- First gear stage of a small drive, reducing 16:1 from the motor to a wheel.
- Distances run along the shaft from the motor's face, in mm.
- Motor: 3 mm shaft, 8,800 rpm both ways, 0.016 N m running and 0.025 peak.
- Wheel: acetal, 32 teeth, module 0.6, pressure angle 20 degrees, pitch diameter 19.57, for a right-hand worm. Its axis crosses at 15, and the centres are 12.885 apart.
- A ball bearing, 3 x 7 x 3, is bonded to the shaft's end with its near face at 22.5. Its inner ring is 4.3 across at the face; the outer ring begins at 4.8. It takes the thrust both ways.
- A fixed fork stands round the shaft from 21.2 to 22.4, with a gap 5.4 wide.
- Greased, in a closed case.
- 100,000 a year; two in each machine.

With 32 teeth and 16:1, the worm needs two starts. The centres leave 12.885 − 9.785 = 3.1 mm, so its pitch diameter is 6.2 mm and the lead angle 11 degrees.

Free-cutting brass C360 suits small threads in quantity and runs well on acetal. Thread and bore are turned in one holding, because at 8,800 rpm any runout reaches the teeth.

The thread is 10 mm long; the teeth can touch over about 9.7 mm. The root is 4.7 mm across, which leaves 0.86 mm of wall round the bore. That bore is 2.98 mm, a press fit on the shaft, so no key or screw weakens the wall.

At peak the thrust is 0.025 × 16 × 0.69 / 0.0098 = 28 N, taking 0.69 as the mesh's efficiency. A neck 2.5 mm long carries it to the bearing one way; the other way it goes through the press fit and the shaft. At 4.6 mm across it covers the inner ring, stays off the outer one and passes the fork with 0.4 mm on each side.

The part in build123d (millimetres):

```python
"""Worm. Right-handed, two starts; a groove crosses +x at z = 0.

z = 0 is the middle of the thread, 15 from the motor's face; +z points away from the motor, to the bearing.
"""

import math
from build123d import *

DRAFT = 1
WORM_MODULE = 0.6
PRESSURE = 20
BACKLASH = 0.08
WORM_D, WORM_L, WORM_BORE, STARTS, WORM_NECK = 6.2, 10, 2.98, 2, (4.6, 2.5)  # pitch diameter, length, a press fit on the motor; the neck bears on the tip bearing
HELIX = math.degrees(math.asin(STARTS * WORM_MODULE / WORM_D))
WORM_PITCH = math.pi * WORM_MODULE / math.cos(math.radians(HELIX))
LEAD = STARTS * WORM_PITCH


def tan(degrees):
    return math.tan(math.radians(degrees))


def post(at, root, tip, d, draft=DRAFT):
    """A boss or core pin along z, d across at its tip."""
    plane = Plane((*tuple(at)[:2], root), x_dir=(1, 0, 0), z_dir=(0, 0, tip - root))
    if not draft:
        return Solid.make_cylinder(d / 2, abs(tip - root), plane)
    return Solid.make_cone(d / 2 + abs(tip - root) * tan(draft), d / 2, abs(tip - root), plane)


def section(*points):
    """A half section in radius and height; here the groove's, to sweep along the helix."""
    return Face(Wire.make_polygon([(r, 0, z) for r, z in points]))


WORM_ROOT = WORM_PITCH / 2 - 2.5 * WORM_MODULE * tan(PRESSURE) + BACKLASH / 4  # the groove's width at its floor

root, out = WORM_D / 2 - 1.25 * WORM_MODULE, WORM_D / 2 + WORM_MODULE + 0.2
mouth = WORM_ROOT / 2 + (out - root) * tan(PRESSURE)
groove = Solid.sweep(section((root, -WORM_ROOT / 2), (out, -mouth), (out, mouth), (root, WORM_ROOT / 2)), Wire([Edge.make_helix(LEAD, LEAD, WORM_D / 2)]), is_frenet=True)
with BuildPart() as worm:
    Cylinder(WORM_D / 2 + WORM_MODULE, WORM_L, rotation=(0, 0, 90))
    for k in range(-4, 4):
        add(groove.moved(Pos(0, 0, k * WORM_PITCH)), mode=Mode.SUBTRACT)
    add(post((0, 0), WORM_L / 2, WORM_L / 2 + WORM_NECK[1], WORM_NECK[0], 0))
    Hole(WORM_BORE / 2, WORM_L)

result = worm.part
```
